Three wire rings protect a lantern's glass. This is the middle one. Distances are from the lantern's upright axis.

- Left and right it is fixed to two strips that lean inward by 5° toward the top, with their outer faces at 86.3 mm at this ring's height. The fixings need about 6 mm of straight wire, 3.5 mm thick, along each strip's face.
- The guard lifts off over glass up to 116 mm across, which it must not touch.
- In front and behind, it should not stand out past the tank, 146 mm across.
- Someone may pick up the full lantern by the front of this ring alone: 15 N, with no lasting bend.
- Rain, knocks, bare hands.
- 50,000 a year.

A round ring that reached the strips would be about 180 mm deep and stand out well past the tank. I bend the wire to a 66 mm radius in front and behind, and draw it out in straight lines to the strips. That makes it 135.5 mm deep and leaves 6 mm to the widest glass.

At each strip, two bends of 7 mm radius leave 6.1 mm of straight wire for the fixing. The wire's ends meet in the middle of one of these straights with a 0.2 mm gap, so the fixing covers the joint and no weld is needed.

The wire is 3.5 mm mild steel S235, tinned for soldering and then painted. Lifted at the front, it carries 7.5 N × 88 mm = 660 N·mm in the middle. On a section modulus of 4.2 mm³ that is 157 MPa, against a yield of 235 MPa.

CAD program (OpenSCAD, mm):

```openscad
// Middle ring.

$fn = 96;
ARC_STEP = 1;  // degrees between sections in a bend

STRIP = 0.76;
GAP = 0.03;  // left for solder
LEAN = 5;
// axis of the lantern's leaning side tube, which the strip lies on, and the height at which it is measured
TUBE_X = 83;
TUBE_X_AT = 100;
GUARD_D = 3.5;
GUARD_R = 66;
GUARD_Z = 174;
GUARD_PITCH = 48.5;
GUARD_END = 6;
GUARD_CORNER = 7;
STRIP_BACK = 9;

function tube_x(z) = TUBE_X - (z - TUBE_X_AT) * tan(LEAN);

function unit(v) = v / norm(v);
function heading(v) = atan2(v.y, v.x);

// Arc to the left round a corner, as [point, heading] pairs.
function bend(before, corner, after, r) =
    let (
        a = unit(corner - before),
        b = unit(after - corner),
        turn = atan2(cross(a, b), a * b),
        reach = r * tan(turn / 2),
        centre = corner - a * reach + r * [-a.y, a.x],
        steps = ceil(turn / ARC_STEP)
    )
    [for (i = [0 : steps])
        let (h = heading(a) + turn * i / steps)
        [centre + r * [sin(h), -cos(h)], h]];

// Straights and arcs through corners; each is a point followed by its radius.
function rounded(corners) =
    let (
        points = [for (c = corners) [c.x, c.y]],
        last = len(points) - 1
    )
    [
        [points[0], heading(points[1] - points[0])],
        for (i = [1 : last - 1])
            each bend(points[i - 1], points[i], points[i + 1], corners[i].z),
        [points[last], heading(points[last] - points[last - 1])]
    ];

GUARD_OUT = STRIP_BACK + STRIP + GUARD_D / 2 + GAP;  // from the tube's axis to the wire's
GUARD_LEVELS = [for (k = [-1 : 1]) GUARD_Z + k * GUARD_PITCH];

// Round in front of the glass and behind it, and drawn out to the strips; the ends meet under a fixing.
function guard_line(z) =
    let (
        x = tube_x(z) + GUARD_OUT / cos(LEAN),
        length = norm([x, GUARD_END]),
        y = GUARD_R / sin(acos(GUARD_R / length) + asin(GUARD_END / length)),
        half = [[x, GUARD_END, GUARD_CORNER], [0, y, GUARD_R], [-x, GUARD_END, GUARD_CORNER]]
    )
    rounded([
        [x, 0.1, 0],
        each half,
        for (i = [2 : -1 : 0]) [half[i].x, -half[i].y, half[i].z],
        [x, -0.1, 0]
    ]);

// Round wire of diameter d along a flat line of [point, heading] pairs.
module wire(line, d) {
    n = $fn;
    last = len(line) - 1;
    points = [
        for (s = line, j = [0 : n - 1])
            let (t = 360 * j / n, out = d / 2 * cos(t))
            [s[0].x + out * sin(s[1]), s[0].y - out * cos(s[1]), d / 2 * sin(t)]
    ];
    faces = [
        [for (j = [n - 1 : -1 : 0]) j],
        for (k = [0 : last - 1], j = [0 : n - 1])
            let (next = (j + 1) % n)
            [k * n + j, k * n + next, (k + 1) * n + next, (k + 1) * n + j],
        [for (j = [0 : n - 1]) last * n + j]
    ];
    polyhedron(points = points, faces = faces, convexity = 4);
}

line = guard_line(GUARD_LEVELS[1]);
d = GUARD_D;

wire(line, d);
```
